- Pumps oil to a lifting ram (707 mm²) under a foot pedal, and at the end of its travel lets the ram sink, at 0.15 m/s at most.
- Datum: its pressure face at rest; up is positive.
- Barrel: honed 16 mm bore from +5 to +21, 18.5 mm bore below that, down to the barrel's end at -27.5. The chamber under it is at least 21 mm wide. The plunger enters from below and must not be pushed out at the top.
- Push rod bears at +63, perhaps some tenths off the axis.
- Return spring, 63 to 101 N, acts through a loose seat of 16.1 mm bore whose top is at +59, under a DIN 6799-12 clip.
- Travel 33 mm down. Pumping lasts to 30.5 mm. After that it must push a ball, whose top is at -50.7, at least 1.5 mm down through a 4.5 mm hole, and open a path from chamber to tank.
- If the foot slips off, oil must slow the return.
- 2.8 MPa, 3.6 at most. 4,000 a year.

One turned piece does the pumping, the opening and the metering. It is C45, hardened and ground 0.03 mm under the bore, so it seals metal to metal.

A 3 mm pin, 19.5 mm long, meets the ball at 31.2 mm of travel and opens it by 1.8 mm. A groove 2 mm wide and 0.8 mm deep starts 36.5 mm above the face. At 30.5 mm the bore still covers its end by 1 mm; at 31.5 mm it opens. At full travel the head stands 1.5 mm below the barrel's end, so the oil passes it freely. The groove's 1.5 mm² is far less than the 8.8 mm² round the pin, so the groove sets the speed: 1.5 × 81 m/s × 0.6 / 707, about 0.1 m/s at 2.8 MPa.

The 18.3 mm head cannot pass the 16 mm bore. It also leaves only 0.1 mm all round in the wider bore, which slows the return. A 6 mm tip keeps the push rod's force near the axis. An undercut lets the grinding wheel run out at the head.

The part in CadQuery (millimetres):

```python
"""Plunger."""

import cadquery as cq

RUN = 0.05
LAP = 0.03
EDGE = 0.5
UNDERCUT, UNDERCUT_W = 0.4, 1.5  # where a ground diameter meets a shoulder
PLUNGER_D = 16
PLUNGER_L = 63
PIN_D = 3
PIN_L = 19.5
TIP_D = 6
TIP_L = 0.5
DAMPER_D = 18.3
DAMPER_L = 4
LAND, BLEED_W, BLEED_DEPTH, BLEED_L = 36.5, 2, 0.8, 21  # the groove that meters the descent
CLIP_D = 12
CLIP_T = 1.3
CLIP_Z = 59


def undercut(r, z):
    """Corners of the undercut over a shoulder in a half section, going up."""
    return (r - UNDERCUT, z), (r - UNDERCUT, z + UNDERCUT_W), (r, z + UNDERCUT_W)


def make_ring(outside, bore, length):
    """A flat ring; cut from the plunger, it leaves the clip's groove."""
    return cq.Workplane("XY").circle(outside / 2).circle(bore / 2).extrude(length)


r, shoulder = (PLUNGER_D - LAP) / 2, PLUNGER_L - TIP_L
plunger = (
    cq.Workplane("XZ")
    .polyline([
        (0, -PIN_L), (PIN_D / 2, -PIN_L), (PIN_D / 2, 0),
        (DAMPER_D / 2, 0), (DAMPER_D / 2, DAMPER_L), *undercut(r, DAMPER_L),
        (r, shoulder - EDGE), (r - EDGE, shoulder),
        (TIP_D / 2, shoulder), (TIP_D / 2, PLUNGER_L), (0, PLUNGER_L),
    ])
    .close()
    .revolve(360, (0, 0, 0), (0, 1, 0))
)
plunger = plunger.cut(make_ring(DAMPER_D, CLIP_D, CLIP_T + RUN).translate((0, 0, CLIP_Z)))

bleed = (
    cq.Workplane("YZ")
    .workplane(offset=PLUNGER_D / 2 - BLEED_DEPTH)
    .center(0, LAND + BLEED_L / 2)
    .slot2D(BLEED_L, BLEED_W, 90)
    .extrude(BLEED_DEPTH)
)

result = plunger.cut(bleed)
```
